A hollow cross shaft tilts the camera and lamp pods of an outdoor head. From its middle, bearings of 25 mm bore begin 58 mm out on each side, with seals running on it as far as 70. The pods' flat walls stand at 82, with a recess 25.03 mm wide and 1.5 deep, a 13 mm cable hole, and four M3 screws and a 3 mm dowel on a radius of 9.5. A worm wheel of 28 mm bore reaches from 5 mm on one side to 21 on the other and is held by an M5 set screw at 13. On its short side, at 52, a 6 x 30 stop pin must reach out to radius 38. Cables with plugs of 9.8 x 4.5 mm enter from the side, beyond the wheel's long end. Peak torque is 8 N m; 50 shafts a year.

The seals run on bare metal in the rain, so the shaft is stainless; 303 turns and drills easily. It is 167 mm long, and each end enters a pod's recess by 1.5 mm.

A 13 mm bore passes the plugs. Under the 24.98 mm journals it leaves a 6 mm wall, enough for M3 threads 10 mm deep. The plugs enter through a slot of 26 x 12 mm, 42 mm from the middle. The leads bend over its edges whenever the shaft tilts, and sharp ones would cut into the insulation, so they are rounded by 0.5 mm, outside and in the bore.

The body has two diameters. The wheel slides on to 27.96 mm and stops against a 31 mm shoulder. The thicker side also gives the stop pin a seat 7.5 mm deep, which ends 1.5 mm short of the bore, so the pin cannot touch the cables. A flat 13 mm from the axis takes the wheel's set screw. The steps at both journals leave 0.1 mm to each bearing.

CAD program (build123d, mm):

```python
"""Tilt shaft. Hollow, for the pods' leads; each end takes a pod on four screws and a dowel. Its +y is ahead."""

import math
from build123d import *

def sin(degrees):
    return math.sin(math.radians(degrees))


def cos(degrees):
    return math.cos(math.radians(degrees))


def tan(degrees):
    return math.tan(math.radians(degrees))


def polar(radius, degrees):
    return radius * cos(degrees), radius * sin(degrees)


def ring_of(radius, count, first=0):
    return [polar(radius, first + 360 * k / count) for k in range(count)]


RING_GRIP = 0.02  # the stop pin's hole is so much smaller than the pin
FOOT_DOWEL_HOLE = 2.98
JOURNAL_D = 24.98
TILT_BEARING_X = 58
STOP_PIN = (6, 30)
STOP_PIN_X = 52
STOP_PIN_R = 38
SHAFT_D, SHAFT_SHOULDER_D, SHAFT_BORE, SHAFT_SLOT = 28, 31, 13, (42, 26, 12)  # bore and slot pass a JST PH plug of 4 ways, 9.8 x 4.5
SLOT_EDGE = 0.5  # rounding of the slot's edges, over which the leads bend
SHAFT_PILOT, SHAFT_SCREWS, SHAFT_DOWEL, SHAFT_TAP_L, SHAFT_DOWEL_L = 1.5, ring_of(9.5, 4, 45), (0, 9.5), 10, 5  # a pod's seat
WORM_WHEEL_T = 10
SET_SCREW_X = 13
POD_X = 126
POD_W = 88
UP = (Align.CENTER, Align.CENTER, Align.MIN)
CUT = Mode.SUBTRACT


def broken(*points):
    """A turned contour of (radius, z); a third number chamfers that corner."""
    out = []
    for k, (r, z, *size) in enumerate(points):
        if not size:
            out.append((r, z))
            continue
        for r1, z1, *_ in (points[k - 1], points[k + 1]):
            share = size[0] / math.hypot(r1 - r, z1 - z)
            out.append((r + (r1 - r) * share, z + (z1 - z) * share))
    return out


def half_section(outside, inside=()):
    """The face that is revolved about z; both contours run upward."""
    points = list(outside)
    if not inside or inside[-1][1] < outside[-1][1]:
        points.append((0, outside[-1][1]))
    points += list(inside)[::-1]
    if not inside or inside[0][1] > outside[0][1]:
        points.append((0, outside[0][1]))
    return Face(Wire.make_polygon([(r, 0, z) for r, z in points]))


def blind_hole(d, depth):
    """A drilled hole from z = 0 downward, with the drill's point."""
    return Solid.revolve(half_section([(d / 2, -depth), (d / 2, 0)]), 360, Axis.Z).fuse(Solid.make_cone(d / 2, 0, d / 2 / tan(70), Plane((0, 0, -depth), z_dir=(0, 0, -1))))


def at(origin, x=(1, 0, 0), z=(0, 0, 1)):
    """The place whose x and z axes point these ways."""
    return Location(Plane(origin, x_dir=x, z_dir=z))


def facing(origin, z):
    """The place of a round piece whose z axis points this way."""
    return at(origin, (0, 1, 0) if abs(Vector(z).normalized().X) > 0.99 else (1, 0, 0), z)


POD_SEAT = POD_X - POD_W / 2
SHAFT_L = POD_SEAT + SHAFT_PILOT


def shaft_end(body, start, edge):
    return broken((body / 2, start), (body / 2, TILT_BEARING_X - 0.1, edge), (JOURNAL_D / 2, TILT_BEARING_X - 0.1), (JOURNAL_D / 2, SHAFT_L, 0.5), (0, SHAFT_L))[:-1]


TILT_SHAFT = [(r, -z) for r, z in shaft_end(SHAFT_SHOULDER_D, WORM_WHEEL_T / 2, 1.5)[::-1]] + shaft_end(SHAFT_D - 0.04, -WORM_WHEEL_T / 2, 0.4), [(SHAFT_BORE / 2, -SHAFT_L), (SHAFT_BORE / 2, SHAFT_L)]

with BuildPart() as shaft:
    revolve(Rot(0, 0, 180) * half_section(*TILT_SHAFT), Axis.Z)  # the model's seam lies opposite the slot, clear of its rounded edges
    for spots, d, deep in ((SHAFT_SCREWS, 3, SHAFT_TAP_L), ([SHAFT_DOWEL], FOOT_DOWEL_HOLE, SHAFT_DOWEL_L + 0.5)):
        with Locations(*[facing((x, y, s * SHAFT_L), (0, 0, s)) for s in (-1, 1) for x, y in spots]):
            add(blind_hole(d, deep), mode=CUT)
    with Locations(facing((0, STOP_PIN_R - STOP_PIN[1], -STOP_PIN_X), (0, 1, 0))):
        Cylinder((STOP_PIN[0] - RING_GRIP) / 2, SHAFT_D, align=UP, mode=CUT)
    with Locations((SHAFT_D / 2, 0, SET_SCREW_X)):
        Box(2, SHAFT_D, 10, mode=CUT)
    with BuildSketch(Plane.YZ):
        with Locations((0, SHAFT_SLOT[0])):
            SlotOverall(*SHAFT_SLOT[1:], rotation=90)
    extrude(amount=SHAFT_D, mode=CUT)
    middle, long, _ = SHAFT_SLOT
    fillet([edge for edge in shaft.edges().filter_by(Axis.X, reverse=True) if abs(edge.center().Z - middle) < long / 2 + 0.5], SLOT_EDGE)  # outside and in the bore

result = shaft.part
```
